A cabinet door, hung on a vertical axis, must stop at 110 degrees. Design the link that stops it. With the door shut, measure from the hinge axis: a towards the door's free edge, b into the cabinet.

- On the door: a shoulder screw, 8 mm diameter and 3 mm long under its head, at a = 150, b = 1.8. A spring washer takes 0.5 mm of that length.
- On the cabinet floor: a fixed upright pin, 7.5 mm diameter, at a = 216.3, b = 21.3. The link must drop over it when the door is hung.
- Free space: up to a = 500 and b = 189, where cables come up through the floor, but only 11 mm high where the link passes under an inner door.

Allow for a 100 N push on the open door, 527 mm from the axis. Dry indoor air. We need 600 a year.

The screw and the pin are 69 mm apart with the door shut and 312 mm apart at 110 degrees. A flat strip with one long slot covers that travel and lies easily in the 11 mm gap. Its tail swings deepest with the door about 21 degrees open, to b = 175, and clears the cables by 14 mm.

The slot is 8 mm wide for the 7.5 mm pin. Its far end is centred 311.6 mm from the pivot, so the pin meets it at 110 degrees. The near end leaves 5 mm spare with the door shut, so the stay never holds the door off its seat.

The strip is 14 mm wide, 330 mm long and 2.28 mm thick, which fits the 2.5 mm left under the screw head. At full swing the stay pulls 95 mm from the hinge axis, so a 100 N push becomes 556 N. Beside the 8.3 mm pivot hole that is 43 MPa. A hard slam is still to be tested.

It is laser cut from mild steel and zinc plated, as paint would wear off in the slot.

CAD program (CadQuery, mm):

```python
"""Door stay. The far end of its slot meets the pin at the door's full swing.

The stay is drawn from the centre of its pivot hole, with x along the slot and its underside on z = 0.
The places of hinge, screw and pin are the cabinet's: x from its middle, y inward from the door's face.
"""

import math

import cadquery as cq

STRIP = 2.28
RIB = 2.66
FRAME_X = 607
DOOR_SWING = 110
KNUCKLE_D = 16
PIN_D = 8
PIN_PLAY = 0.5
PIVOT = RIB + KNUCKLE_D / 2  # from a door's face and edge to its hinge axis
HINGE_X = FRAME_X - PIVOT
STAY_W = 14
STAY_EYE, STAY_PIN = cq.Vector(HINGE_X - 150, 12.5), cq.Vector(380, 32)  # the screw on the right-hand door, and the pin on the cabinet floor
SHOULDER_D = 8

hinge = cq.Vector(HINGE_X, PIVOT)
arm = STAY_EYE - hinge
swing = math.radians(DOOR_SWING)
eye_open = hinge + cq.Vector(
    arm.x * math.cos(swing) - arm.y * math.sin(swing),
    arm.x * math.sin(swing) + arm.y * math.cos(swing),
)
near, far = (STAY_PIN - STAY_EYE).Length - 5, (STAY_PIN - eye_open).Length - PIN_PLAY / 2

stay = (
    cq.Workplane("XY")
    .pushPoints([(far / 2 + 2, 0)])
    .slot2D(far + 4 + STAY_W, STAY_W)
    .pushPoints([((near + far) / 2, 0)])
    .slot2D(far - near + PIN_D, PIN_D)
    .pushPoints([(0, 0)])
    .circle(SHOULDER_D / 2 + 0.15)
    .extrude(STRIP)
)

result = stay
```
